This piece backs the fixed jaw of a plate lifting clamp. It joins the two side plates of the fixed leg, which stand 31 mm apart, for good, and the joined body is hardened afterwards.

Take the jaw pad's axis, in the throat's face, as datum. The pad's 28 mm shoulder rests on that face. Behind it the pad has a spigot 19.8 mm across and 10 mm long, with an M6 thread in its end. The leg is 29 mm deep from the throat's face, and nothing may stick out behind it, fasteners included. The leg's rounded tip is lowest 6 mm behind that face, 30 mm below the axis, and from there its edge rises to 5 mm above the axis at the back. The throat ends 31 mm above the axis, and there the leg bends most.

The pad presses with 26 kN and drags down with 4.9 kN; double both for proof. 4,000 a year.

A plain bar section does this, so I saw it from 23MnB4, which welds and then hardens with the side plates. It is 31 mm wide to fill the gap and 22 mm thick, which leaves 7 mm behind it for an M6 socket head of 6 mm.

It runs from 22 mm below the pad's axis to 43 mm above. The top end thus passes the throat's end by 12 mm, so that block and welds still help where the leg bends most. The lower end is cut at 25 degrees to stay inside the sloping tip.

The recess is 20 mm across and 10.5 mm deep. The spigot ends 0.5 mm short of its floor, so the squeeze goes through the pad's shoulder: 26 kN on about 270 mm² is 96 MPa. The recess wall takes the downward drag, and the 6.6 mm screw hole carries none of it. A 0.5 mm chamfer on the rim clears the corner under the pad's shoulder.

CAD program (FreeCAD, mm):

```python
"""Pad block. Seat up, about the pad's axis; y runs up the leg."""

from math import radians, tan
import FreeCAD as App
import Part
from FreeCAD import Vector

GAP = 31
BLOCK_BOTTOM = 19
BLOCK_T, BLOCK_TOP, BLOCK_MITRE = 22, 84, 25
PAD_Z = 41
SEAT_D = 20
SEAT_DEPTH = 10.5
SEAT_EDGE = 0.5
PAD_HOLE = 6.6

bottom, top = BLOCK_BOTTOM - PAD_Z, BLOCK_TOP - PAD_Z
profile = Part.makePolygon([
    Vector(-GAP / 2, bottom, 0),
    Vector(-GAP / 2, bottom + BLOCK_T * tan(radians(BLOCK_MITRE)), -BLOCK_T),
    Vector(-GAP / 2, top, -BLOCK_T),
    Vector(-GAP / 2, top, 0),
    Vector(-GAP / 2, bottom, 0),
])
block = Part.Face(profile).extrude(Vector(GAP, 0, 0))

seat = Part.makeCylinder(SEAT_D / 2, SEAT_DEPTH, Vector(0, 0, -SEAT_DEPTH))
hole = Part.makeCylinder(PAD_HOLE / 2, BLOCK_T, Vector(0, 0, -BLOCK_T))
block = block.cut(seat).cut(hole)

seat_edges = [
    e for e in block.Edges
    if isinstance(e.Curve, Part.Circle) and abs(e.Curve.Center.z) < 1e-6
]
block = block.makeChamfer(SEAT_EDGE, seat_edges)

result = block
Part.show(result)
```
